- Leads two 6 mm cables out of the right side of an instrument's head and holds them against pulls by hand.
- Datum: turning axis at the head's underside; x rearward along the head, y up, z out from its side face.
- Head: side face 23 mm high under a 2.5 mm cover; cable opening from x 35 to 56; M3 threads at x 59.5, y 5 and 18.
- Each cable wears a rubber sleeve with an 8 mm shank, 8 mm long, and an 11 mm collar. The sleeves point forward at y 5.5 and 19.5, z 7.5.
- A flat bar, 9 x 21.4 x 2 mm, with one M3 screw presses on both shanks.
- Cables arrive with plugs fitted, too large for the sleeves' holes.
- Hands touch it; 50 a year.

Because the plugs are already on, a cable cannot be threaded through a hole. The sleeves therefore lie in grooves 8 mm wide, open toward the head, and are laid in sideways.

The front wall is 9 mm thick to hold the whole shank. Between the grooves stands a 6 mm web, cut down to z 4.3, where the bar seats. The shanks reach to z 3.5, so the bar squeezes them by 0.8 mm and then stops on metal. Its screw is tapped into the web.

Behind the wall, a room 22 mm long and 13 deep lets the cables turn into the head's opening. Solid metal at the rear end takes two sunk M3 screws.

The block is 40 x 27 x 15 mm and covers the edges of head and cover. It is milled from 6061, since 50 a year do not pay for a mould, and tumbled so that no edge cuts a hand or a sleeve.

The model, in build123d:

```python
"""Cable outlet."""

from build123d import *

PITCH = {2.5: 0.45, 3: 0.5, 4: 0.7, 5: 0.8, 6: 1.0}
TAP_DRILL = {2.5: 2.05, 3: 2.5, 4: 3.3, 5: 4.2, 6: 5.0}
CLEARANCE = {2.5: 2.9, 3: 3.4, 4: 4.5, 5: 5.5}
COUNTERBORE = {3: 6, 5: 9}
EDGE = 0.5
OUTLET_T, OUTLET_H, OUTLET_FRONT, OUTLET_L, OUTLET_DROP = 15, 27, 24, 40, 1
OUTLET_WALL, GRIP_WALL, OUTLET_ROOM_L = 2, 9, 22
OUTLET_SCREWS, OUTLET_SCREW_SINK = [(59.5, 5), (59.5, 18)], 4.5  # x, and y over the head's underside
BOOT_D = 8
BOOT_ZS = (5.5, 19.5)
BOOT_GROOVE_L = GRIP_WALL + 1.5
BOOT_SQUEEZE = 0.8
UP, DOWN = (Align.CENTER, Align.CENTER, Align.MIN), (Align.CENTER, Align.CENTER, Align.MAX)


def top(z):
    return Plane.XY.offset(z)


def underside(z):
    """A face that looks down; its y runs the other way."""
    return Plane((0, 0, z), (1, 0, 0), (0, 0, -1))


def flipped(points):
    return [(x, -y) for x, y in points]


def drilled(face, points, d, depth, lead_in=0):
    with Locations(face), Locations(*points):
        Cylinder(d / 2, depth, align=DOWN, mode=Mode.SUBTRACT)
        if lead_in:
            Cone(d / 2, d / 2 + lead_in, lead_in, align=DOWN, mode=Mode.SUBTRACT)


def tapped(face, points, size, depth, through=False, lead_in=0):
    drilled(face, points, size, depth, lead_in)
    if not through:
        drilled(face, points, TAP_DRILL[size], depth + 3 * PITCH[size])


def counterbored(face, points, size, sink, depth):
    drilled(face, points, CLEARANCE[size], depth)
    drilled(face, points, COUNTERBORE[size], sink)


def slab(x0, x1, y0, y1, radius=0, mode=Mode.ADD):
    with Locations(((x0 + x1) / 2, (y0 + y1) / 2)):
        RectangleRounded(x1 - x0, y1 - y0, radius, mode=mode) if radius else Rectangle(x1 - x0, y1 - y0, mode=mode)


def block(x0, x1, y0, y1, z0, z1, mode=Mode.ADD):
    with Locations(((x0 + x1) / 2, (y0 + y1) / 2, z0)):
        Box(x1 - x0, y1 - y0, z1 - z0, align=UP, mode=mode)


def outlet_outline():
    """x runs along the head from the turning axis, y up from the head's underside."""
    with BuildSketch() as outline:
        slab(OUTLET_FRONT, OUTLET_FRONT + OUTLET_L, -OUTLET_DROP, OUTLET_H - OUTLET_DROP)
        fillet(outline.vertices().group_by(Axis.X)[-1], 5)
    return outline.sketch


def outlet_room():
    with BuildSketch() as room:
        slab(OUTLET_FRONT + GRIP_WALL, OUTLET_FRONT + GRIP_WALL + OUTLET_ROOM_L, OUTLET_WALL - OUTLET_DROP, OUTLET_H - OUTLET_DROP - OUTLET_WALL, 3.5)
    return room.sketch


OUTLET_FACE = Plane((OUTLET_FRONT, 0, 0), (0, -1, 0), (-1, 0, 0))
CLAMP_SEAT_Z, CABLE_CLAMP_AT = (OUTLET_T - BOOT_D) / 2 + BOOT_SQUEEZE, (OUTLET_FRONT + GRIP_WALL / 2, sum(BOOT_ZS) / 2)


def boot_groove(z):
    """Open toward the head, so that a cable is laid in with its plug on."""
    with BuildSketch(OUTLET_FACE) as groove:
        with Locations((-z, 0)):
            SlotCenterToCenter(OUTLET_T, BOOT_D, rotation=90)
    return groove.sketch


with BuildPart() as outlet:
    extrude(outlet_outline(), OUTLET_T)
    chamfer(outlet.edges().group_by(Axis.Z)[-1], 2 * EDGE)
    extrude(outlet_room(), OUTLET_T - OUTLET_WALL, mode=Mode.SUBTRACT)
    counterbored(top(OUTLET_T), OUTLET_SCREWS, 3, OUTLET_SCREW_SINK, OUTLET_T)
    for z in BOOT_ZS:
        extrude(boot_groove(z), -BOOT_GROOVE_L, mode=Mode.SUBTRACT)
    block(OUTLET_FRONT, OUTLET_FRONT + GRIP_WALL, *BOOT_ZS, 0, CLAMP_SEAT_Z, Mode.SUBTRACT)
    tapped(underside(CLAMP_SEAT_Z), flipped([CABLE_CLAMP_AT]), 3, 7)

result = outlet.part
```
